A lifting stage in a wafer pod opener comes to rest on this part, which a fitter turns by hand to set the stage's height within 0.02 mm. It rides on an upright M8 stud that rises with the stage. All heights are from the fixed seat under it, a flat face 24 mm across with a 9 mm hole. At rest the stud ends 9 mm up, and a separate locking part needs the top 3 mm of it. A turning plate passes 11 mm up, and the edge of a turning disc stands 25 mm from the stud's axis. The stage may put its whole 150 N here, in clean, dry air. Twenty are made a year.

Fine setting by hand calls for a large rim. One turn of M8 is 1.25 mm, so 0.02 mm is 5.8°, or 2.1 mm of travel at the edge of a 42 mm flange. That flange still clears the turning disc by 4 mm.

The flange is only 3.5 mm thick. A 16 mm boss carries the thread on to 6 mm, nearly five turns, and ends where the locking part begins. It also holds that part 2.5 mm above the flange, so fingers can grip the two separately.

The flat underside covers the whole seat; 150 N over roughly 360 mm² is 0.4 MPa. Both edges of the flange have 0.5 mm chamfers. It is turned from 303 bar, which cuts freely and needs no coating that could flake. Body and thread come from one chucking, so the thread stands square to the flange, and the seat face is finished in soft jaws.

The part in FreeCAD (millimetres):

```python
"""Stop nut."""

import FreeCAD as App
import Part
from FreeCAD import Vector

STOP_NUT_H = 6


def barrel(d, z0, z1):
    """A diameter, between two heights."""
    return Part.makeCylinder(d / 2, z1 - z0, Vector(0, 0, z0))


def rims(part):
    """The outer edges of a turned piece's two ends."""
    return [edge for edge in part.Edges if isinstance(edge.Curve, Part.Circle)]


# the flange, which the fitter turns to set the stage's height; its underside lies on the seat
nut = barrel(42, 0, 3.5)
nut = nut.makeChamfer(0.5, rims(nut))
nut = nut.fuse(barrel(16, 0, STOP_NUT_H)).removeSplitter()
nut = nut.cut(barrel(8, -1, STOP_NUT_H + 1))  # M8

result = nut
Part.show(result)
```
